This is the visible half of a turning latch on the front of a card theatre. The hand turns it, and it holds two door corners and a flap shut.

Datum: the pivot's axis, latch hanging in its locked position; y up, in mm.

- The pivot's shoulder, 25.8 across, bears on the back. Its 4.9 mm spigot comes through and shows.
- Two 4 mm screws enter from behind at (±6, −6), pulling 550 N each. They must not show.
- Hide the 29 mm pivot hole in the flap.
- The doors' inner corners start 28 below the axis, 1.5 to either side. Cover them by at least 45, and release them within 110° of turn.
- Turned to 126°, no corner may rise more than 67 above the axis.
- It may stand up to 30 proud of the flap.
- Indoor use, bare hands, 300 a year.

Hidden screws set the thickness. In 15 mm birch plywood they can bite 11.6 mm deep and still leave over 3 mm of closed face. I estimate that each would pull out at about 1,600 N, against 550 N of load; this is to be tested. The pilots are 2.8 mm wide and 11 mm deep.

The plate is 42 × 96 mm, with the axis 15 mm below its top, just enough to hide the pivot hole. The long end hangs 81 mm down, covers the door corners by 53 mm, and by its weight tends to stay locked. At 126° its highest corner is 65 mm above the axis.

A 2 mm chamfer round the back leads the doors in. The spigot's hole is 5 mm, which leaves 0.1 mm for glue.

Routed with the face grain lengthwise and left unstained, it stands out against a dark front.

The part in CadQuery (millimetres):

```python
"""Latch plate."""

import cadquery as cq

LATCH_W, LATCH_L = 42, 96
LATCH_T = 15  # outer plate, thick enough to hold the screws behind a closed face
LATCH_LEAD = 2  # chamfer toward the leaves, which leads the doors in between the plates
PIVOT_FROM_END = 15
SPIGOT_HOLE = 5  # the pivot's spigot is glued through the outer plate and ends flush
LATCH_SCREWS = [(-6, -6), (6, -6)]  # from the pivot's axis; they also key the plates in line
LATCH_PILOT_DEPTH = 11
SCREW_PILOT = 2.8


def plate_blank(thickness):
    """A latch plate with the side that faces the leaves up."""
    return (
        cq.Workplane("XY")
        .center(0, PIVOT_FROM_END - LATCH_L / 2)
        .rect(LATCH_W, LATCH_L)
        .extrude(thickness)
        .faces(">Z")
        .edges()
        .chamfer(LATCH_LEAD)
    )


plate = (
    plate_blank(LATCH_T)
    .faces(">Z")
    .workplane(origin=(0, 0, LATCH_T))
    .hole(SPIGOT_HOLE)
    .faces(">Z")
    .workplane(origin=(0, 0, LATCH_T))
    .pushPoints(LATCH_SCREWS)
    .hole(SCREW_PILOT, LATCH_PILOT_DEPTH)
)

result = plate
```
